This is the core that a three-phase plug slides over; it keeps fingers off the live contacts. Datum: socket axis, mouth at z 0, y up.

Its face belongs at z −3 and its back rests on a floor at z −48.5. The plug's skirt needs the core to be about 47 mm across. Pins enter on a 12.5 mm radius: 6 mm at left, top and right, 8 mm at the bottom. Behind them stand 8 mm phase contacts, live, with tips at z −22.5, and a 10 mm earth contact with its tip at z −16.5. All float 0.2 mm sideways.

Two 3.5 × 16 pan screws at (±12.5, −12.5) hold it, driven from the front into 6.8 mm bosses that end at z −42.3. Two more screw heads, 7 mm wide and 3 mm high, sit on the floor at (±12.5, 12.5). A 12 mm test finger must not touch a phase. Flame-retardant, 400 V, 100,000 a year.

A solid plug of plastic this size would sink and cool slowly, so the part is a cup with a 1.8 mm wall, cored from behind, with a separate tube round each contact. It is injection moulded in flame-retardant polyamide 6. Half a degree of draft takes the outside from 46.4 mm at the face to 47.2 mm at the back.

Each phase mouth is 13.6 mm wide and 8 mm deep, which guides the pin. It then closes to a 7.2 mm throat that stops the finger; live metal begins 10.5 mm behind the throat's edge. The earth hole is countersunk to a 9.2 mm throat. Each throat ends 1 mm ahead of its contact, and the room behind leaves 0.6 mm round it for float.

The screw wells run down to seats at z −39, leaving 3 mm of plastic under the heads. The recess below ends at z −42, 0.3 mm clear of the boss, so the screws always pull the insulator onto the floor. The open back clears the other two heads.

The model, in FreeCAD:

```python
"""Insulator."""

from math import radians, tan

import FreeCAD as App
import Part
from FreeCAD import Vector

DRAFT = 0.5
SLOPE = tan(radians(DRAFT))
PITCH_R, PHASE_PIN, EARTH_PIN = 12.5, 6, 8
POLES = {0: PHASE_PIN, 90: PHASE_PIN, 180: PHASE_PIN, 270: EARTH_PIN}
INSULATOR_R = 23.2
FACE_Z = -3
FLOOR_Z = -48.5
MOUTH_R = 6.8
MOUTH_DEPTH = 8
FIXINGS = [(-PITCH_R, -PITCH_R), (PITCH_R, -PITCH_R)]
FIXING_R, SEAT_Z, BOSS_Z = 4, -39, -42  # wells for ISO 7049 ST3.5 heads
CLEAR_R = 1.9
BOSS_R = 3.7
SHOULDER_Z = -51
NOSE = {PHASE_PIN: 28.5, EARTH_PIN: 34.5}  # the earth makes first and breaks last
THROAT_Z = {pin: SHOULDER_Z + nose + 1 for pin, nose in NOSE.items()}
TINE_T = 1


def turned(*points):
    """A solid of revolution about z through (r, z)."""
    corners = [Vector(r, 0, z) for r, z in points]
    section = Part.Face(Part.makePolygon(corners + corners[:1]))
    return section.revolve(Vector(0, 0, 0), Vector(0, 0, 1), 360)


def post(r, z0, z1, lean=-SLOPE):
    """A drafted round of radius r at z0."""
    return turned((0, z0), (r, z0), (r + lean * abs(z1 - z0), z1), (0, z1))


def pole(angle):
    turn = App.Placement(Vector(0, 0, 0), App.Rotation(Vector(0, 0, 1), angle))
    return (turn * App.Placement(Vector(PITCH_R, 0, 0), App.Rotation())).toMatrix()


wall, ceiling, cup = 1.8, FACE_Z - 2, FACE_Z - MOUTH_DEPTH
foot = INSULATOR_R + (FACE_Z - FLOOR_Z) * SLOPE
insulator = turned((0, FACE_Z), (INSULATOR_R, FACE_Z), (foot, FLOOR_Z), (foot - wall, FLOOR_Z),
                   (INSULATOR_R - wall, ceiling), (0, ceiling))
rim = [e for e in insulator.Edges
       if isinstance(e.Curve, Part.Circle) and abs(e.CenterOfMass.z - FACE_Z) < 1e-4]
insulator = insulator.makeFillet(1.2, rim)

# Cored from behind, with a tube for each sleeve and screw
sections = []
for z in (ceiling, FLOOR_Z):
    inset = (ceiling - z) * SLOPE
    x, y = PITCH_R - inset, 2.5 - inset
    sections.append(Part.makePolygon([
        Vector(-x, -PITCH_R - y, z), Vector(x, -PITCH_R - y, z),
        Vector(x, -PITCH_R + y, z), Vector(-x, -PITCH_R + y, z),
        Vector(-x, -PITCH_R - y, z)]))
tubes = [Part.makeLoft(sections, True, True)]
for x, y in FIXINGS:
    tubes.append(post(FIXING_R + 1.1, ceiling, FLOOR_Z).translated(Vector(x, y, 0)))
for angle, pin in POLES.items():
    tubes.append(post(pin / 2 + 3.4, ceiling, FLOOR_Z).transformed(pole(angle)))
    if pin == PHASE_PIN:
        tubes.append(post(MOUTH_R + 1.1, ceiling, cup - 1.5).transformed(pole(angle)))
for tube in tubes:
    insulator = insulator.fuse(tube).removeSplitter()

for angle, pin in POLES.items():
    throat, room, roof = pin / 2 + 0.6, pin / 2 + TINE_T + 0.6, THROAT_Z[pin]
    if pin == PHASE_PIN:
        lead_in = [(MOUTH_R - 0.1, cup), (throat + 1, cup), (throat, cup - 1)]
    else:
        lead_in = [(throat + 0.1, FACE_Z - 2)]
    bore = turned((0, FACE_Z), (MOUTH_R, FACE_Z), *lead_in, (throat - 0.1, roof), (room, roof),
                  (room + 0.3, FLOOR_Z), (0, FLOOR_Z))
    insulator = insulator.cut(bore.transformed(pole(angle)))
for x, y in FIXINGS:
    for well in (post(FIXING_R, FACE_Z, SEAT_Z),
                 post(CLEAR_R, SEAT_Z, BOSS_Z, 0),
                 post(BOSS_R - 0.15, FLOOR_Z, BOSS_Z)):
        insulator = insulator.cut(well.translated(Vector(x, y, 0)))

result = insulator.removeSplitter()
Part.show(result)
```
